This bracket joins a sliding hatch to its upright lead screw. Datum: screw axis, y toward the machine's inside, z = 0 at the hatch panel's lower edge.

- The panel's rear face is at y -26.5 mm, with 4.5 mm holes at x ±15, z 22 mm.
- The brass nut sits on top: 10.2 mm spigot, 22 mm flange, four 3.5 mm holes on a 16 mm circle at 45 degrees.
- A proximity switch has its face at x -35, y 0, z 14 mm, and needs metal 1.5 mm away.
- When the hatch is shut, a catch bolt springs out from a case at x 38 to x 28 mm, over y -10 to 0, its top at z -0.5 mm. It must hold the hatch up against a 150 N pull.
- At the bottom of its travel the bracket lands on buffers at x ±24 mm.
- Drive force: 48 N at most.
- Indoors; 300 a year.

Nut, panel, switch and catch all meet here, and one folded sheet can serve the four. The switch needs metal and the catch needs strength, so it is 3 mm DC01, laser cut, bent and zinc plated.

A level floor takes the nut: a 10.5 mm hole for the spigot and four tapped M3 holes. One flange, 32 mm high, stands against the panel. A second, 24 mm high, stands at x -33.5 mm as the flag for the switch.

The floor runs on to x 36 mm, 2 mm short of the catch's case, so the bolt reaches 8 mm under it. It covers both buffers too.

The catch is the worst load. 150 N acts about 18.5 mm from the panel flange; if 30 mm of the floor's width takes it, the stress is 150 × 18.5 / 45 = 62 MPa, which 3 mm carries.

The part in CadQuery (millimetres):

```python
"""Hatch nut bracket."""

import cadquery as cq

CLEAR = {3: 3.4, 4: 4.5, 5: 5.5, 6: 6.6, 8: 9}  # clearance holes, ISO 273 medium
THIN = 1.5
PLATE = 3
DOOR_FACE = -405
DOOR_IN = DOOR_FACE + THIN
HATCH = (-100, 686)
PANEL_T = 5
PANEL_FRONT = DOOR_IN + 4
PANEL_SCREWS = [(x, 22) for x in (-15, 15)]  # above the tab's lower edge
HATCH_Y = -368
HATCH_MAST = -44
CATCH_X = HATCH[0] + 38
SENSOR_GAP = 1.5
SHORT_NOSE = 9


def fold(workplane, edge, height, end, t, length):
    """An angle of folded sheet, upright at edge and flat as far as end. The bend has an inside radius of t."""
    return (
        workplane.moveTo(edge, height)
        .lineTo(edge, 2 * t)
        .tangentArcPoint((edge + 2 * t, 0), relative=False)
        .lineTo(end, 0)
        .lineTo(end, t)
        .lineTo(edge + 2 * t, t)
        .tangentArcPoint((edge + t, 2 * t), relative=False)
        .lineTo(edge + t, height)
        .close()
        .extrude(length)
    )


face, flag = PANEL_FRONT + PANEL_T - HATCH_Y, HATCH_MAST + SHORT_NOSE + SENSOR_GAP

panel_angle = fold(
    cq.Workplane("YZ").workplane(offset=-24), face, 32, 14, PLATE, CATCH_X - HATCH[0] - 2 + 24
)
flag_angle = fold(cq.Workplane("XZ", origin=(0, 10, 0)), flag, 24, 0, PLATE, 24)

bracket = panel_angle.union(flag_angle)
bracket = (
    bracket.copyWorkplane(cq.Workplane("XY", origin=(0, 0, PLATE)))
    .hole(10.5, PLATE)
    .copyWorkplane(cq.Workplane("XY", origin=(0, 0, PLATE)))
    .polarArray(8, 45, 360, 4)
    .hole(3, PLATE)
    .copyWorkplane(cq.Workplane("XZ", origin=(0, face, 0)))
    .pushPoints(PANEL_SCREWS)
    .hole(CLEAR[4], PLATE)
)

result = bracket
```
